- Covers the drive electronics of a robot joint and cools them.
- Datum: rear plate's face and axis; rearward is plus, y is up.
- Plate: low ribs of 83.1 mm outside diameter centre the cover. Four posts at radius 37.6, at 45° and so on, end at +10 with M2.5 threads. Sills 2.2 mm thick stand in the cover's windows and close them below the sockets: one 11.05 mm wide at the foot, up to +3.5, for the power socket, and two 8.25 mm wide, up to +8.7, for the data sockets.
- Board: 80.4 mm across, from +9 to +10.6, with flats at the sides, 75.6 mm apart, and a notch of 4.8 mm radius round the axis of each of the four posts.
- Six power transistors: in a row 37.3 mm long at y = 23, tops at +11.6, about 5 W together. A soft pad, 39 × 7 × 1.5 mm, goes on them and wants 0.35 mm of squeeze.
- Power socket: 9.9 × 5.2 mm, under the board, mouth at x = −38.5.
- Two data sockets: 5.75 × 4.25 mm, on the board at y = ±6, mouths at x = 40.7, on tabs 7.2 mm wide.
- It must not go on the wrong way round. Room ends at +18.
- Dusty air; 6,000 a year.

Heat has to pass from the transistors to the air, so the cover is metal. Die-cast A380 gives thin walls and fins in one step; the rim is milled, the screw holes drilled and the outside painted.

It is a drum of 86.6 mm at the foot and 17.8 mm high, with 1.5 mm walls and 1.5° of draft. Two flats, 81.4 mm apart, bring the wall near the sockets' mouths. The windows are open down to the rim, to pass over the sockets. They have 0.3 mm of play above the sockets, 0.55 to 0.75 mm beside the power socket and 1 to 1.2 mm beside the data sockets, whose wider tabs have to pass. Fine dust can get in there and under the rim, so the board needs a coat of protective lacquer. As one side has a single wide window and the other two narrow ones, the cover fits one way only.

Over the transistors the roof drops to +12.75, which squeezes the pad to 1.15 mm. Grooves in its outer side leave six fins, 2 mm thick at the foot and 3.75 mm high, within the drum's height.

The screw heads sit in sunk cups that rest on the posts. The rim stays 0.2 mm clear of the plate, so the clamping force goes straight into the posts.

The part in FreeCAD (millimetres):

```python
"""Rear cover. Die-cast cover and heat sink of the drive board. The rear plate's face lies at z = 40."""

import math

import FreeCAD as App
import Part
from FreeCAD import Vector

DRUM_LENGTH = 38
PLATE_THICK = 2
PLATE_BACK = DRUM_LENGTH + PLATE_THICK
BLEND = 0.6
COVER_D, COVER_FLATS, COVER_END, COVER_DRAFT, COVER_EDGE = 86.6, 81.4, 58, 1.5, 0.8
COVER_WALL, COVER_SCREW_R, COVER_SEAT, COVER_FLOOR, COVER_CUP_D, CUP_DRAFT = 1.5, 37.6, 50, 1.6, 5.7, 3
COVER_RIM = PLATE_BACK + 0.2  # the screws clamp the cups on their posts, and the rim stays clear
PORT_PLAY = 0.3
PORT_DRAFT = 2
SINK, FIN_COUNT, FIN_PITCH, FIN_THICK, FIN_DRAFT = (40, 14), 6, 5.5, 2, 4  # finned heat sink over the MOSFETs
COVER_SCREW_ANGLES = [45, 135, 225, 315]
COVER_SCREWS = [Vector(COVER_SCREW_R * math.cos(math.radians(a)), COVER_SCREW_R * math.sin(math.radians(a)), 0) for a in COVER_SCREW_ANGLES]
BOARD_Z = 49
BOARD_THICK = 1.6
BOARD_TOP = BOARD_Z + BOARD_THICK
FET = (5.1, 6, 1)
FET_Y = 23
PAD = (39, 7, 1.5)
PAD_SQUEEZE = 0.35
SINK_Z = BOARD_TOP + FET[2] + PAD[2] - PAD_SQUEEZE
XT30, JST_GH = (9.9, 9, 5.2), (5.75, 4.05, 4.25)  # width, depth, height of these standard sockets
CAN_SOCKET_YS = (-6, 6)
TAB_WIDTH = 7.2
PORTS = [(-1, 0, XT30[0] + 0.5, BOARD_Z - XT30[2], BOARD_Z), *[(1, y, TAB_WIDTH, BOARD_Z, BOARD_TOP + JST_GH[2]) for y in CAN_SOCKET_YS]]  # side, y, width, foot, top of what passes
METRIC = {2.5: (0.45, 2.05, 2.9, 4.5, 2), 3: (0.5, 2.5, 3.4, 5.5, 2.5), 5: (0.8, 4.2, 5.5, 8.5, 4)}


def lean(length, angle):
    return length * math.tan(math.radians(angle))


def half_section(*corners):
    """The section of a round piece from its corners (r, z); a third number is the corner's radius."""
    points = [Vector(corner[0], 0, corner[1]) for corner in corners]
    turns = []
    for i, corner in enumerate(corners):
        p = points[i]
        if len(corner) == 3:
            radius = corner[2]
            u = (points[i - 1] - p).normalize()
            v = (points[(i + 1) % len(points)] - p).normalize()
            half = u.getAngle(v) / 2
            reach = radius / math.tan(half)
            middle = p + (u + v).normalize() * (radius / math.sin(half) - radius)
            turns.append([p + u * reach, middle, p + v * reach])
        else:
            turns.append([p])
    edges = []
    for i, turn in enumerate(turns):
        edges.append(Part.makeLine(turns[i - 1][-1], turn[0]))
        if len(turn) == 3:
            edges.append(Part.Arc(*turn).toShape())
    return Part.Face(Part.Wire(edges))


def rounded_rectangle(width, length, radius, z):
    x, y = width / 2 - radius, length / 2 - radius
    corners = [(x, y, 0), (-x, y, 90), (-x, -y, 180), (x, -y, 270)]
    arcs = [Part.makeCircle(radius, Vector(cx, cy, z), Vector(0, 0, 1), a, a + 90) for cx, cy, a in corners]
    lines = [Part.makeLine(arcs[i - 1].Vertexes[-1].Point, arcs[i].Vertexes[0].Point) for i in range(4)]
    return Part.Wire([edge for pair in zip(lines, arcs) for edge in pair])


def drafted(width, length, radius, start, end, angle):
    """A rounded prism from the depth start to end whose sides lean out by the angle."""
    grow = lean(end - start, angle)
    foot = rounded_rectangle(width, length, radius, start)
    top = rounded_rectangle(width + 2 * grow, length + 2 * grow, radius + grow, end)
    return Part.makeLoft([foot, top], True, True)


def cover_drum(inset, start, edge):
    """The cover's drafted drum with its two flats, inset from the outside."""
    end = COVER_END - inset
    half = lambda across, z: across / 2 - inset - lean(z - PLATE_BACK, COVER_DRAFT)
    flat = [(half(COVER_FLATS, start), start), (half(COVER_FLATS, end - edge / 2), end - edge / 2), (half(COVER_FLATS, end) - edge, end + edge / 2)]
    section = half_section((0, start), (half(COVER_D, start), start), (half(COVER_D, end), end, edge), (0, end))
    drum = section.revolve(Vector(0, 0, 0), Vector(0, 0, 1), 360)
    flats = half_section(*flat, *[(-x, z) for x, z in reversed(flat)])
    flats = flats.translated(Vector(0, -COVER_D, 0)).extrude(Vector(0, 2 * COVER_D, 0))
    return drum.common(flats)


def boss(d, foot, top, angle, edge=0):
    """A cast boss of diameter d at its top, with a radius at its edge."""
    r = d / 2 + lean(abs(top - foot), angle)
    section = half_section((0, foot), (r, foot), (d / 2, top, edge) if edge else (d / 2, top), (0, top))
    return section.revolve(Vector(0, 0, 0), Vector(0, 0, 1), 360)


def port_width(width, top, z):
    """A window's width at the depth z; it narrows toward its top."""
    return width + 2 * PORT_PLAY + 2 * lean(top + PORT_PLAY - z, PORT_DRAFT)


def cover_hollow():
    """The room under the cover, with the windows for the sockets; they differ from side to side, so it goes on one way only"""
    windows = []
    for side, y, width, foot, top in PORTS:
        head = top + PORT_PLAY
        low, high = port_width(width, top, COVER_RIM) / 2, port_width(width, top, head) / 2
        outline = Part.makePolygon([
            Vector(0, y - low, COVER_RIM),
            Vector(0, y + low, COVER_RIM),
            Vector(0, y + high, head),
            Vector(0, y - high, head),
            Vector(0, y - low, COVER_RIM),
        ])
        windows.append(Part.Face(outline).extrude(Vector(side * COVER_D / 2, 0, 0)))
    room = cover_drum(COVER_WALL, COVER_RIM, 1).fuse(windows).removeSplitter()
    cup = boss(COVER_CUP_D + 2 * COVER_WALL, COVER_END, COVER_SEAT, CUP_DRAFT)
    room = room.cut([cup.translated(p) for p in COVER_SCREWS])
    sink = drafted(*SINK, 2.5, SINK_Z, COVER_END, FIN_DRAFT).translated(Vector(0, FET_Y, 0))
    room = room.cut(sink).removeSplitter()
    ceiling = COVER_END - COVER_WALL
    rim = []
    for e in room.Edges:
        c = e.CenterOfMass
        if (abs(e.BoundBox.ZMin - ceiling) < 0.01 and abs(e.BoundBox.ZMax - ceiling) < 0.01
                and abs(c.x) < SINK[0] / 2 + 1 and abs(c.y - FET_Y) < SINK[1] / 2 + 1):
            rim.append(e)
    return room.makeFillet(BLEND, rim)


def cover_body():
    """The cover's outside, with sunk screw seats and the heat sink's fins."""
    cup = boss(COVER_CUP_D, COVER_END, COVER_SEAT + COVER_FLOOR, CUP_DRAFT, edge=BLEND)
    body = cover_drum(0, COVER_RIM, COVER_EDGE).cut([cup.translated(p) for p in COVER_SCREWS])
    floor = SINK_Z + COVER_WALL
    groove = drafted(FIN_PITCH - FIN_THICK, SINK[1] - 2 * COVER_WALL, 1, floor, COVER_END, FIN_DRAFT)
    groove = groove.makeFillet(BLEND, [e for e in groove.Edges if abs(e.CenterOfMass.z - floor) < 0.01])
    return body.cut([groove.translated(Vector((i - FIN_COUNT / 2) * FIN_PITCH, FET_Y, 0)) for i in range(FIN_COUNT + 1)])


cover = cover_body().cut(cover_hollow())
cover = cover.cut([Part.makeCylinder(METRIC[2.5][2] / 2, COVER_SEAT + COVER_FLOOR, p) for p in COVER_SCREWS])

result = cover.removeSplitter()
Part.show(result)
```
